A toy robot's dark goggle visor needs a frame between it and the head. Datum: the head's centre, x across, y backward, z up, in mm. The head is an ellipsoid with half axes 23.7 (x, y) and 21.9 (z), and its wall is 1.4 thick. Window and visor both have conical edges that run to the point y 7.4 on the y axis, through these half outlines (x, z) on a surface 0.45 outside the head.

Window: (0, 14.1), (7, 13.5), (13.2, 11.6), (18.6, 7.5), (21.2, 0.5), (19.7, -6.4), (14.7, -11.4), (8, -12.8), (0, -12.5).

Visor: (0, 11.9), (6.2, 11.4), (11.4, 10.1), (16.8, 6.7), (19.4, 0.6), (17.9, -5.9), (13.1, -10.2), (8, -10.6), (4, -9.5), (1.6, -8.2), (0, -7.7).

Screws pull the visor inward. Its face stands 0.45 proud, and the toy may fall on it from 850 mm. Yearly need: 300,000.

Both outlines are given, so what remains is the section and how the frame is held. The two cones do the holding: as the visor is pulled inward it wedges the frame into the window, and the frame needs no screws, clips or glue. The opening for the visor is only 0.02 larger than the visor, so the joint looks closed.

The section is 2.2 thick. It starts flush with the inside of the 1.4 wall and ends 0.8 outside the head. That puts it 0.35 above the visor's face, so a flat surface meets the frame before the visor's edge. The domed middle of the visor stays exposed. The outer edges are rounded by 0.35 for the child's fingers.

It is injection-moulded ABS, which takes knocks and carries its colour right through. Both cones open toward the face, so the piece leaves a plain two-part tool without slides.

CAD program (FreeCAD, mm):

```python
"""Visor rim. The axes point as in the brief, but the head's centre lies at (0, 0.6, 62.3)."""

import math
import FreeCAD as App
import Part
from FreeCAD import Vector

WALL = 1.4  # of the head
CROWN = 0.6  # y of the head's centre
HEAD_R, HEAD_RISE, HEAD_Z = 23.7, 21.9, 62.3
RIM_LINE = [(0, 76.4), (7.0, 75.8), (13.2, 73.9), (18.6, 69.8), (21.2, 62.8), (19.7, 55.9), (14.7, 50.9), (8.0, 49.5), (0, 49.8)]
VISOR_LINE = [(0, 74.2), (6.2, 73.7), (11.4, 72.4), (16.8, 69.0), (19.4, 62.9), (17.9, 56.4), (13.1, 52.1), (8.0, 51.7), (4.0, 52.8), (1.6, 54.1), (0, 54.6)]
FACE_APEX = 8.0  # the conical seats of rim and visor point here, on the head's y axis
RIM_PROUD = 0.8
VISOR_PROUD = 0.45
FAR = 40.0  # clear of the skin


def both_sides(half):
    return half + [(-x, z) for x, z in reversed(half) if x]


def head(inset):
    radius, rise = HEAD_R - inset, HEAD_RISE - inset
    centre = Vector(0, CROWN, HEAD_Z)
    top, bottom = centre + Vector(0, 0, rise), centre - Vector(0, 0, rise)
    ellipse = Part.Ellipse(centre + Vector(0, radius, 0), top, centre)
    lower = ellipse.toShape(1.5 * math.pi, 2 * math.pi)
    upper = ellipse.toShape(0, 0.5 * math.pi)
    profile = Part.Face(Part.Wire([lower, upper, Part.LineSegment(top, bottom).toShape()]))
    dome = profile.revolve(Vector(0, CROWN, 0), Vector(0, 0, 1), 360)
    return dome.common(Part.makeBox(2 * FAR, FAR, 2 * FAR, Vector(-FAR, -FAR, HEAD_Z - FAR)))


def face_cone(line, grow=0.0):
    """The conical seat through an outline on the face."""
    apex, rays = Vector(0, FACE_APEX, HEAD_Z), []
    for x, z in both_sides(line):
        y = CROWN - math.sqrt((HEAD_R + VISOR_PROUD) ** 2 * (1 - ((z - HEAD_Z) / (HEAD_RISE + VISOR_PROUD)) ** 2) - x * x)
        out = Vector(x, 0, z - HEAD_Z)
        rays.append(out * ((1 + grow / out.Length) / (FACE_APEX - y)) + Vector(0, -1, 0))
    wires = []
    for reach in (FACE_APEX + 4, FAR):
        curve = Part.BSplineCurve()
        curve.interpolate(Points=[apex + ray * reach for ray in rays], PeriodicFlag=True)
        wires.append(Part.Wire([curve.toShape()]))
    return Part.makeLoft(wires, True, True)


def under_head(point):
    """How far a point lies under the head's surface."""
    return HEAD_R * (1 - math.hypot(point.x / HEAD_R, (point.y - CROWN) / HEAD_R, (point.z - HEAD_Z) / HEAD_RISE))


def middle(edge):
    return edge.valueAt(edge.getParameterByLength(edge.Length / 2))


rim = head(-RIM_PROUD).cut(head(WALL))
rim = rim.common(face_cone(RIM_LINE))
rim = rim.cut(face_cone(VISOR_LINE, 0.02))

# the outer edges, without the smooth joints of the skin at the head's mid-height
outer = [edge for edge in rim.Edges
         if abs(under_head(middle(edge)) + RIM_PROUD) < 0.1 and abs(middle(edge).z - HEAD_Z) > 0.5]
rim = rim.makeFillet(0.35, outer)

result = rim
Part.show(result)
```
